At the end of each drone arm a housing must carry the motor on top and its speed controller inside. From the rotor axis: the motor's flat base takes four M4 screws from below on a 30 mm circle, and its three phase leads come down 22 mm outboard. The 25 mm arm tube ends 46 mm inboard and has an upright 4 mm cross hole at 65 mm. The controller is 60 x 38 x 16 mm, fixed to a flat cover that closes the housing from below. A lamp or a plug with an M8 thread up to 7 mm long goes in the outer end. The rotor lifts 78 N and twists with 2 N m. Rain and spray surround it; 600 a year.

I mill the housing from solid 6061: at 600 a year a die-casting tool would not pay, and motor seat and tube bore come out true to each other.

The body is 64 mm wide and 29 mm high. Its pocket opens downward, with 2.5 mm side walls and a 3.5 mm roof. M4 x 10 screws then reach 6.5 mm into the motor. The pocket is 25.5 mm deep, so 9.5 mm stays above the controller for leads and screw heads. A 12 mm hole passes the phase leads.

The neck takes 35 mm of tube in a 25.3 mm bore, which leaves 0.15 mm all round for glue. A 4 mm pin through the tube's cross hole sets the motor upright and backs up the glue. Two windows open the neck's top.

Four bosses carry M3 threads for the cover. The nose is cut flat at 48 mm and tapped M8.

CAD program (FreeCAD, mm):

```python
"""Pod."""

import math
import FreeCAD as App
import Part
from FreeCAD import Vector

PITCH = {3: 0.5, 4: 0.7, 5: 0.8, 8: 1.25}
CLEAR = {3: 3.4, 4: 4.5}
LEAD_IN = 0.5
GLUE_LINE = 0.15
END_GAP = 0.3
TUBE_D = 25
CABLE_BORE = 20
POD_H, POD_W, POD_NOSE, POD_ROUND_X, POD_SHOULDER_X, POD_NECK_X = 14.5, 64, 48, 17, -26, -49
NECK_W, FLANGE_W, FLANGE_X, FLANGE_T, FLANGE_R, NECK_BEVEL = 31, 38, -81, 4, 8, 4
POD_TUBE_X, POD_PIN_X, POD_PIN_D, POD_WINDOWS, POD_WINDOW_W = -46, -65, 4, ((-76, -68), (-62, -53)), 18
POD_WALL = 2.5
POD_ROOF = 3.5
POCKET_X = (-36, 41)
COVER_TAP = 7
COVER_SCREWS = [(x, y) for x in (-18, 18) for y in (-27.5, 27.5)]
PHASE_X = 22
PHASE_HOLE_D = 12
MOTOR_PCD = 30
X, Y, Z = Vector(1, 0, 0), Vector(0, 1, 0), Vector(0, 0, 1)
BOTH = (1, -1)


def polar(r, angle, z=0):
    return Vector(r * math.cos(math.radians(angle)), r * math.sin(math.radians(angle)), z)


def both_sides(half):
    """A closed outline from the half that lies on +y."""
    return [*half, *((x, -y) for x, y in half[::-1])]


def flat(points):
    return Part.Face(Part.makePolygon([*points, points[0]]))


def rod(d, start, end):
    way = end - start
    return Part.makeCylinder(d / 2, way.Length, start, way)


def upright(shape, x, y):
    """The vertical edges at (x, y) and (x, -y) of a prism centred on z = 0."""
    found = []
    for e in shape.Edges:
        c = e.CenterOfMass
        if abs(c.x - x) < 0.01 and abs(abs(c.y) - y) < 0.01 and abs(c.z) < 0.01:
            found.append(e)
    return found


def block(xs, ys, zs, radius):
    box = Part.makeBox(xs[1] - xs[0], ys[1] - ys[0], zs[1] - zs[0], Vector(xs[0], ys[0], zs[0]))
    corners = [e for e in box.Edges if abs(e.Vertexes[0].Z - e.Vertexes[1].Z) > 0.01]
    return box.makeFillet(radius, corners)


def tapped(d, mouth, way, depth):
    """A blind thread, with its core hole three pitches deeper."""
    return [
        rod(d, mouth, mouth + way * depth),
        rod(d - PITCH[d], mouth, mouth + way * (depth + 3 * PITCH[d])),
    ]


def seat(d, mouth, way, depth):
    """A bore with a lead-in at its mouth."""
    return [
        rod(d, mouth, mouth + way * depth),
        Part.makeCone(d / 2 + LEAD_IN, d / 2, LEAD_IN, mouth, way),
    ]


MOTOR_SCREWS = [polar(MOTOR_PCD / 2, 45 + 90 * k) for k in range(4)]
BEVEL_RUN = (FLANGE_X + FLANGE_T + 6.5, POD_NECK_X - 1)


def pod_body():
    w = POD_W / 2
    sides = both_sides([
        (POD_ROUND_X, w),
        (POD_SHOULDER_X, w),
        (POD_NECK_X, NECK_W / 2),
        (FLANGE_X + FLANGE_T, NECK_W / 2),
        (FLANGE_X + FLANGE_T, FLANGE_W / 2),
        (FLANGE_X, FLANGE_W / 2),
    ])
    points = [Vector(x, y, 0) for x, y in sides]
    centre = Vector(POD_ROUND_X, 0, 0)
    nose = math.degrees(math.acos((POD_NOSE - POD_ROUND_X) / w))
    right, left = centre + polar(w, -nose), centre + polar(w, nose)
    edges = [Part.LineSegment(p, q).toShape() for p, q in zip(points, points[1:])]
    edges.append(Part.Arc(points[-1], centre + polar(w, -(nose + 90) / 2), right).toShape())
    edges.append(Part.LineSegment(right, left).toShape())
    edges.append(Part.Arc(left, centre + polar(w, (nose + 90) / 2), points[0]).toShape())
    outline = Part.Face(Part.Wire(edges))
    body = outline.extrude(Z * (2 * POD_H)).translated(Z * -POD_H)
    body = body.makeFillet(3.2, upright(body, FLANGE_X + FLANGE_T, NECK_W / 2))
    body = body.makeFillet(8, upright(body, POD_NECK_X, NECK_W / 2))
    return body.makeFillet(8, upright(body, POD_SHOULDER_X, w))


def pod_pocket():
    w = POD_W / 2 - POD_WALL
    r, boss_r = 5.2, 4.5
    centre = Vector(POD_ROUND_X, 0, 0)
    front, back = Vector(18, 27.5, 0), Vector(-18, 27.5, 0)

    def touch(c, middle, radius):
        return middle + (c - middle).normalize() * radius

    # centres of the corner rounds on +y, from the nose to the neck
    nose_x = POCKET_X[1] - r
    a = Vector(nose_x, math.sqrt((w - r) ** 2 - (nose_x - POD_ROUND_X) ** 2), 0)

    gap = (front - centre).Length
    u = (front - centre).normalize()
    along = ((w - r) ** 2 - (boss_r + r) ** 2 + gap ** 2) / (2 * gap)
    b = centre + u * along + Vector(u.y, -u.x, 0) * math.sqrt((w - r) ** 2 - along ** 2)

    run = math.sqrt((boss_r + r) ** 2 - (front.y - (w - r)) ** 2)
    c = Vector(front.x - run, w - r, 0)
    d = Vector(back.x + run, w - r, 0)

    slope = Vector(11, 8, 0).normalize()
    out = Vector(-slope.y, slope.x, 0)
    start = Vector(POCKET_X[0], w - 8, 0) - out * r
    drop = (start - back).dot(out)
    e = back + out * drop - slope * math.sqrt((boss_r + r) ** 2 - drop ** 2)
    f = start + slope * ((POCKET_X[0] + r - start.x) / slope.x)

    corners = [
        (a, a + X * r, touch(a, centre, w)),
        (b, touch(b, centre, w), touch(b, front, boss_r)),
        (c, touch(c, front, boss_r), c + Y * r),
        (d, d + Y * r, touch(d, back, boss_r)),
        (e, touch(e, back, boss_r), e + out * r),
        (f, f + out * r, f - X * r),
    ]
    # a point on each wall between two corners, None where it is straight
    walls = [touch((a + b) * 0.5, centre, w), front - Y * boss_r, None, back - Y * boss_r, None]

    half = []
    for i, (middle, p, q) in enumerate(corners):
        if i > 0:
            last, via = corners[i - 1][2], walls[i - 1]
            if via is None:
                half.append(Part.LineSegment(last, p).toShape())
            else:
                half.append(Part.Arc(last, via, p).toShape())
        half.append(Part.Arc(p, touch((p + q) * 0.5, middle, r), q).toShape())

    nose, neck = corners[0][1], corners[-1][2]
    edges = [
        *half,
        Part.LineSegment(neck, Vector(neck.x, -neck.y, 0)).toShape(),
        *(edge.mirror(Vector(0, 0, 0), Y) for edge in half[::-1]),
        Part.LineSegment(Vector(nose.x, -nose.y, 0), nose).toShape(),
    ]
    return Part.Face(Part.Wire(edges))


def make_pod():
    pod = pod_body()
    for s in BOTH:  # the neck's shoulders
        y, r = s * (NECK_W / 2 + 2), NECK_BEVEL + 2
        x0 = BEVEL_RUN[0]
        groove = flat([Vector(x0, y, POD_H - r), Vector(x0, y + r, POD_H), Vector(x0, y - r, POD_H)])
        pod = pod.cut(groove.extrude(X * (BEVEL_RUN[1] - x0)))
        for x in BEVEL_RUN:
            section = flat([Vector(x, y, POD_H - r), Vector(x, y + r, POD_H), Vector(x, y, POD_H)])
            pod = pod.cut(section.revolve(Vector(x, y, POD_H), Z, 360))

    length = BEVEL_RUN[0] - FLANGE_X
    outline = Part.makeBox(length, FLANGE_W, 2 * POD_H, Vector(FLANGE_X, -FLANGE_W / 2, -POD_H))
    top = [e for e in outline.Edges
           if abs(e.CenterOfMass.z - POD_H) < 0.01 and abs(abs(e.CenterOfMass.y) - FLANGE_W / 2) < 0.01]
    outline = outline.makeFillet(FLANGE_R, top)
    crown = Part.makeBox(length, POD_W, POD_W, Vector(FLANGE_X, -POD_W / 2, -POD_W / 2)).cut(outline)
    pod = pod.cut(crown)

    pod = pod.cut(pod_pocket().extrude(Z * (2 * POD_H - POD_ROOF)).translated(Z * -POD_H))

    tools = seat(TUBE_D + 2 * GLUE_LINE, X * FLANGE_X, X, POD_TUBE_X - FLANGE_X + END_GAP)
    tools.append(rod(CABLE_BORE, X * FLANGE_X, X * (POCKET_X[0] + 1)))
    for xs in POD_WINDOWS:
        tools.append(block(xs, (-POD_WINDOW_W / 2, POD_WINDOW_W / 2), (0, POD_H), 2.2))
    for spots, d in (
        (MOTOR_SCREWS, CLEAR[4]),
        ([X * POD_PIN_X], POD_PIN_D),
        ([X * PHASE_X], PHASE_HOLE_D),
        ([Vector(0, 0, 0)], PHASE_HOLE_D),
    ):
        for spot in spots:
            tools.append(rod(d, spot - Z * (POD_H + 1), spot + Z * (POD_H + 1)))
    for x, y in COVER_SCREWS:
        tools.extend(tapped(3, Vector(x, y, -POD_H), Z, COVER_TAP))
    tools.append(rod(8, X * POD_NOSE, X * (POCKET_X[1] - 1)))
    for tool in tools:
        pod = pod.cut(tool)
    return pod.removeSplitter()


result = make_pod()
Part.show(result)
```
